- Front end of a stepper motor: bolts it to the machine and carries the front bearing. 20,000 a year.
- Datum: mounting face, z = 0, rearward positive. Angles run clockwise from the right, seen from the front.
- Machine: pilot 38.1 x 1.6 mm, four 5.1 mm holes on a 47.14 mm square, room 65 mm square.
- Shell: 55.8 mm outside, 53.6 mm bore, front end at z = 7.
- Bearing: 19.05 x 7.14 mm, front face at z = 1.86, sliding under a spring washer 1 mm high as fitted. The 6.35 mm shaft passes through.
- Four M3 countersunk screws, heads 6 mm, on a 49.6 mm circle at 45° and every 90°, below the face.
- A 1.5 mm key at 90° reaches z = 7.5, out to radius 26.2.
- The winding's insulator reaches z = 4.3 at radius 21 to 23.4, but only with an arch 11 mm wide at 270°; the rest of it stays behind z = 7.
- Load: 77 N across the bearing. The rotor's air gap is only 0.1 mm.
- Case up to 90 °C.

The shape is a flange with a hollow back, needed in thousands, so I die-cast it in A380 and machine the registers and the holes. One turned profile at the rear gives the 53.59 mm spigot, the shoulder at z = 7 and the 19.05 mm bearing bore. The bore must be true to the spigot, since the air gap is 0.1 mm.

The bore ends at z = 0.86, which leaves 1 mm for the washer. A ring-shaped room behind a 2.5 mm floor clears the insulator. The boss round the bearing keeps about 2.5 mm of wall.

At the front, the pilot is turned with a relief 1 mm wide and 0.2 deep at its foot, so a sharp-edged machine bore still lets the face seat. Three pockets between ribs thin the pilot. The shaft hole is 10.6 mm.

The countersinks sink the screw heads 0.6 mm. The spigot is broken at the four screws and slotted for the key. Cast walls have draft.

The part in CadQuery (millimetres):

```python
"""Front bracket."""

import math
import cadquery as cq

FLANGE, FLANGE_T, FLANGE_R, FLANGE_EDGE_R, SEAM = 56.2, 4.5, 4.5, 0.7, 0.15
MOUNT_SQUARE, MOUNT_D, MOUNT_CHAMFER_D = 47.14, 5.1, 5.8
PILOT_D, PILOT_H = 38.1, 1.6
RELIEF_W, RELIEF_DEPTH = 1, 0.2
STOCK, LEAD_IN = 0.4, 0.4
DRAFT_OUT, DRAFT_IN, DRAFT_POCKET = 1.8, 3.6, 8
CAST_R, ROOT_R = 1, 0.5
BODY_D = 55.8
FRONT_PARTING_Z, FRONT_FLOOR_Z = 1.3, 2.5
POCKET_IN_D, POCKET_OUT_D, POCKET_DEPTH, POCKET_R = 21.6, 32.4, 1.4, 1
RIB_W, RIBS, RIB_ANGLE = 3, 3, 270
DISH_D, DISH_DEPTH, SHAFT_HOLE_D = 17.8, 0.4, 10.6
BOSS_D, ROOM_D, SPIGOT_H, SPIGOT_PLAY = 24, 50.2, 2.4, 0.01
TIE_CIRCLE, TIE_ANGLE, TIES = 49.6, 45, 4
TIE_HEAD_D = 6
TIE_SUNK = 0.6
TIE_HOLE_D = 3.4
TIE_BOSS_D = 6.6
TIE_GAP = (10.6, 5.6)
SHELL_Z = 7
SHELL_L = 36
MIDDLE_Z = SHELL_Z + SHELL_L / 2
SHELL_BORE = 53.6
KEY_ANGLE = 90
KEY_W = 1.5
KEY_PLAY = 0.1
KEY_R = 26.2
BEARING_D = 19.05
BEARING_W = 7.14
BEARING_SPAN = 32
FRONT_BEARING_Z = MIDDLE_Z - BEARING_SPAN / 2 - BEARING_W
WAVE_H = 1
FRONT_SEAT_Z = FRONT_BEARING_Z - WAVE_H


def lean(height, degrees):
    return height * math.tan(math.radians(degrees))


def polar(radius, degrees):
    return radius * math.cos(math.radians(degrees)), radius * math.sin(math.radians(degrees))


def turned(corners):
    """A solid turned about Z, its profile through corners (r, z), or (r, z, radius) where one is rounded."""
    profile = cq.Sketch().polygon([corner[:2] for corner in corners + corners[:1]])
    for r, z, radius in (corner for corner in corners if len(corner) == 3):
        profile = profile.reset().vertices(cq.selectors.NearestToPointSelector((r, z, 0))).fillet(radius)
    return cq.Workplane("XZ").placeSketch(profile).revolve(360, (0, 0, 0), (0, 1, 0))


def rounded_square(side, radius):
    return cq.Sketch().rect(side, side).vertices().fillet(radius)


TIE_ANGLES = [TIE_ANGLE + 360 / TIES * k for k in range(TIES)]
TIE_SPOTS = [polar(TIE_CIRCLE / 2, angle) for angle in TIE_ANGLES]


def bracket_room(depth):
    """The hollow between a bracket's rim and its bearing boss, from its floor at z = 0 up."""
    mouth = (
        cq.Sketch()
        .circle(ROOM_D / 2)
        .push(TIE_SPOTS)  # bosses round the tie screws
        .circle(TIE_BOSS_D / 2, mode="s")
        .reset()
        .clean()
        .vertices()
        .filter(lambda v: abs(v.Center().y) > 1)
        .fillet(2 * CAST_R)
    )
    boss = turned([(0, 0), (BOSS_D / 2 + lean(depth, DRAFT_IN), 0), (BOSS_D / 2, depth), (0, depth)])
    return (
        cq.Workplane("XY", origin=(0, 0, depth))
        .placeSketch(mouth)
        .extrude(-depth, taper=DRAFT_IN)
        .cut(boss)
        .edges("<Z")
        .fillet(CAST_R)
    )


def spigot_keyway():
    """The slot in a bracket's spigot for the insulator's key, from the shoulder at z = 0 up."""
    height = SPIGOT_H + 1
    flare = 2 * lean(height, DRAFT_IN)
    return (
        cq.Workplane("XY", origin=(0, 0, height))
        .polarArray(KEY_R, KEY_ANGLE, 360, 1)
        .rect(TIE_BOSS_D + flare, KEY_W + KEY_PLAY + flare)
        .extrude(-height, taper=DRAFT_IN)
    )


def front_casting():
    """The front bracket as it leaves the die; z = 0 is the mounting face."""
    nose, top, shoulder = -PILOT_H - STOCK, SHELL_Z + SPIGOT_H + STOCK, SHELL_Z + STOCK
    collar, spigot = BODY_D / 2 - lean(shoulder - FLANGE_T, DRAFT_OUT), SHELL_BORE / 2 + STOCK
    parting = cq.Workplane("XY", origin=(0, 0, FRONT_PARTING_Z))

    flange = rounded_square(FLANGE, FLANGE_R)
    plate = (
        parting.placeSketch(flange)
        .extrude(FLANGE_T - FRONT_PARTING_Z, taper=DRAFT_OUT + 1)
        .edges(">Z")
        .fillet(FLANGE_EDGE_R)
    )
    # blend from flange to collar
    blend = turned([
        (FLANGE, FRONT_PARTING_Z),
        (BODY_D / 2 + 2 * ROOT_R, FRONT_PARTING_Z),
        (BODY_D / 2 + 1.5 * ROOT_R, FLANGE_T),
        (BODY_D / 2, FLANGE_T, ROOT_R),
        (collar, shoulder),
        (FLANGE, shoulder),
    ])
    casting = (
        parting.placeSketch(flange)
        .extrude(FLANGE_T - FRONT_PARTING_Z + ROOT_R, taper=DRAFT_OUT + 1)
        .cut(blend)
        .union(plate)
    )

    # the parting leaves a seam round the flange
    casting = casting.union(
        parting.placeSketch(rounded_square(FLANGE - 2 * SEAM, FLANGE_R - SEAM))
        .extrude(-FRONT_PARTING_Z - STOCK, taper=DRAFT_IN)
    )
    # pilot
    casting = casting.union(turned([
        (0, nose),
        (PILOT_D / 2 + STOCK, nose),
        (PILOT_D / 2 + STOCK + lean(PILOT_H, DRAFT_IN), -STOCK),
        (0, -STOCK),
    ]))
    # collar and spigot
    casting = casting.union(turned([
        (0, FLANGE_T),
        (BODY_D / 2, FLANGE_T),
        (collar, shoulder),
        (spigot, shoulder),
        (spigot - lean(SPIGOT_H, DRAFT_OUT), top),
        (0, top),
    ]))
    casting = casting.cut(bracket_room(top - FRONT_FLOOR_Z).translate((0, 0, FRONT_FLOOR_Z)))

    # the spigot is broken where the screws pass
    height = SPIGOT_H + 1
    flare = 2 * lean(height, DRAFT_POCKET)
    gaps = (
        cq.Workplane("XY", origin=(0, 0, SHELL_Z + height))
        .polarArray(TIE_CIRCLE / 2 + 1, TIE_ANGLE, 360, TIES)
        .rect(TIE_GAP[0] + flare, TIE_GAP[1] + flare)
        .extrude(-height, taper=DRAFT_POCKET)
    )
    casting = casting.cut(gaps).cut(spigot_keyway().translate((0, 0, SHELL_Z)))

    # three pockets between the ribs of the pilot
    pockets = cq.Sketch().circle(POCKET_OUT_D / 2).circle(POCKET_IN_D / 2, mode="s")
    for k in range(RIBS):
        angle = RIB_ANGLE + 360 / RIBS * k
        pockets = pockets.push([polar(POCKET_OUT_D / 2, angle)]).rect(POCKET_OUT_D / 2, RIB_W, angle, mode="s")
    pockets = (
        pockets.reset()
        .clean()
        .vertices()
        .filter(lambda v: abs(v.Center().y) > 1)
        .fillet(POCKET_R)
    )
    casting = casting.cut(
        cq.Workplane("XY", origin=(0, 0, nose))
        .placeSketch(pockets)
        .extrude(POCKET_DEPTH + STOCK, taper=DRAFT_POCKET)
    )
    dish_top = nose + DISH_DEPTH + STOCK
    return casting.cut(turned([(0, nose), (DISH_D / 2 + 0.2, nose), (DISH_D / 2 - 0.2, dish_top), (0, dish_top)]))


spigot, top, bore = (SHELL_BORE - SPIGOT_PLAY) / 2, SHELL_Z + SPIGOT_H, BEARING_D / 2

# NEMA 23 pilot and mounting face
bracket = front_casting().cut(turned([
    (0, -PILOT_H),
    (PILOT_D / 2 - LEAD_IN, -PILOT_H),
    (PILOT_D / 2, -PILOT_H + LEAD_IN),
    (PILOT_D / 2, RELIEF_DEPTH),
    (PILOT_D / 2 + RELIEF_W, RELIEF_DEPTH),
    (PILOT_D / 2 + RELIEF_W, 0),
    (FLANGE, 0),
    (FLANGE, -2 * PILOT_H),
    (0, -2 * PILOT_H),
]))
# spigot and R4A bearing bore
bracket = bracket.cut(turned([
    (FLANGE, SHELL_Z),
    (spigot, SHELL_Z),
    (spigot, top - LEAD_IN),
    (spigot - LEAD_IN, top),
    (bore + LEAD_IN, top),
    (bore, top - LEAD_IN),
    (bore, FRONT_SEAT_Z),
    (0, FRONT_SEAT_Z),
    (0, top + 1),
    (FLANGE, top + 1),
]))
bracket = bracket.copyWorkplane(cq.Workplane("YX", origin=(0, 0, -PILOT_H))).hole(SHAFT_HOLE_D)
bracket = (
    bracket.copyWorkplane(cq.Workplane("YX"))
    .rarray(MOUNT_SQUARE, MOUNT_SQUARE, 2, 2)  # NEMA 23 holes
    .cskHole(MOUNT_D, MOUNT_CHAMFER_D, 90)
    .pushPoints(TIE_SPOTS)
    .cskHole(TIE_HOLE_D, TIE_HEAD_D + 2 * TIE_SUNK, 90)
)

result = bracket
```
